A vacuum lifter hangs from a sling round a horizontal spool. Design the support for the spool's rear end.

Take the spool's axis and the rear face of the upright lift plate as datums. The spool's other end sits in that plate. Its rear end is a flange 44.4 mm across and 6.5 mm thick, with its outer face 83 mm behind the plate. The spool is pushed in from the rear, and a second flange of the same diameter must pass too. The sling is 30 mm wide, centred 61 mm behind the plate, and must leave freely upward. It leans 6 degrees to the rear when the lifter hangs empty, and 5 degrees forward with the full load.

Below is the frame's top bar: 50 mm square with 6 mm corners, touching the plate's rear face, its top 153 mm under the spool's axis. You may join to the bar and the plate. A glass sheet can come within 87 mm of the plate.

With 530 kg hanging, the flange pushes up with 4.0 kN. 60 a year, indoors.

The force acts about 80 mm behind the lift plate, so a flat tab would bend. A channel has depth in that direction: a web behind the sling and two cheeks running forward to the plate. One blank of 5 mm S355, laser cut, milled at one end and folded twice, makes it without a tool of its own. The inside bend radius is 10 mm.

The web is 120 mm wide and its rear face lies 83 mm from the plate, 4 mm clear of the nearest sheet. Its 45 mm hole passes both flanges with 0.6 mm of play. Round the hole it ends in a 36 mm radius, which leaves 13.5 mm of steel: 4.0 kN / (2 x 13.5 x 5) = 30 MPa.

The cheeks are only 18 mm deep beside the spool, then slope forward to meet the plate. They weld along the plate and the bar's flat top, with their corner cut back. Above the spool's axis the cheeks stop, so the sling is free at both sides. A flat web would be in its way: hung empty, the sling leans 6 degrees to the rear, which makes 3 mm at 30 mm above the axis, and with a gap of only 2 mm it would rub on a laser-cut edge. So the front of the web's round end is milled to a slope, from nothing at 10 mm above the axis to 3 mm deep at its top, and its edge is rounded to 1 mm. Where the sling passes the web's end, 34 mm above the axis, it then leans 3.6 mm into a gap of 4.8 mm. The steel over the hole is left 2.8 mm thick on average: 4.0 kN / (2 x 13.5 x 2.8) = 53 MPa in shear.

CAD program (CadQuery, mm):

```python
"""Rear lug. A channel that reaches back over the top bar. It is welded to the bar and the lift plate, with a mandrel through both holes for the spool.
Drawn from the spool's axis and the web's rear face, with y up and z toward the lift plate, whose rear face is at z = 83."""

import cadquery as cq

PAD_PITCH = 530
LOW_Z = 290
TOP_Z = LOW_Z + PAD_PITCH
THICK = 5
TUBE, TUBE_R = 50, 6
BACK = 50  # the tubes' rear face; depths count forward from the lips of the vacuum pads
FACE = BACK + TUBE
LIFT_DEPTH = 39  # the sling lies between the empty and the loaded centre of gravity: 6 degrees off plumb empty, 5 with 455 kg
SPOOL_Z = 998
SPOOL_WAIST = 31
SPOOL_CHEEK = 6.5
LUG_HOLE = 45
LUG_BACK = LIFT_DEPTH - SPOOL_WAIST / 2 - SPOOL_CHEEK
LUG_W, LUG_R, LUG_BEND, LUG_WEB, LUG_RIM, LUG_ROOT = 120, 36, 2 * THICK, 83, 18, 85  # web's reach below the spool's axis, cheeks' depth at the web, their height at the lift plate
SLOPE_START, SLOPE_DEPTH, SLOPE_EDGE = 10, 3, 1  # clears the leaning sling: start above the spool's axis, depth at the web's top, radius of the edge


reach, foot = FACE - LUG_BACK, TOP_Z + TUBE / 2 - SPOOL_Z

# the web's outline; the front of its round end is milled to a slope, with a rounded edge
slope = cq.Plane(origin=(0, SLOPE_START, THICK), xDir=(1, 0, 0), normal=(0, SLOPE_DEPTH, LUG_R - SLOPE_START))
web = (
    cq.Workplane("XY")
    .circle(LUG_R)
    .extrude(3 * THICK)
    .rotate((0, 0, 0), (0, 0, 1), -90)
    .cut(cq.Workplane(slope).rect(4 * LUG_R, 4 * LUG_R).extrude(3 * THICK))
    .faces(">Z")
    .edges()
    .fillet(SLOPE_EDGE)
    .union(cq.Workplane("XY").center(0, foot / 2).rect(LUG_W, -foot).extrude(reach))
)

cheek = (
    cq.Workplane("YZ")
    .polyline([
        (LUG_R + 1, 0), (LUG_R + 1, LUG_RIM), (0, LUG_RIM), (foot + LUG_ROOT, reach), (foot + TUBE_R, reach), (foot, reach - TUBE_R), (foot, reach - TUBE + TUBE_R),
        (-LUG_WEB, LUG_RIM), (-LUG_WEB, 0),
    ])
    .close()
    .extrude(LUG_W, both=True)
)

channel = (
    cq.Workplane("XY")
    .rect(LUG_W, -2 * foot)
    .extrude(reach)
    .edges("|Y and <Z")
    .fillet(LUG_BEND + THICK)
)
inside = (
    cq.Workplane("XY", origin=(0, 0, THICK))
    .rect(LUG_W - 2 * THICK, -2 * foot)
    .extrude(reach)
    .edges("|Y and <Z")
    .fillet(LUG_BEND)
)

lug = (
    channel.cut(inside)
    .intersect(cheek)
    .intersect(web)
    .cut(cq.Workplane("XY").circle(LUG_HOLE / 2).extrude(reach))
)

result = lug
```
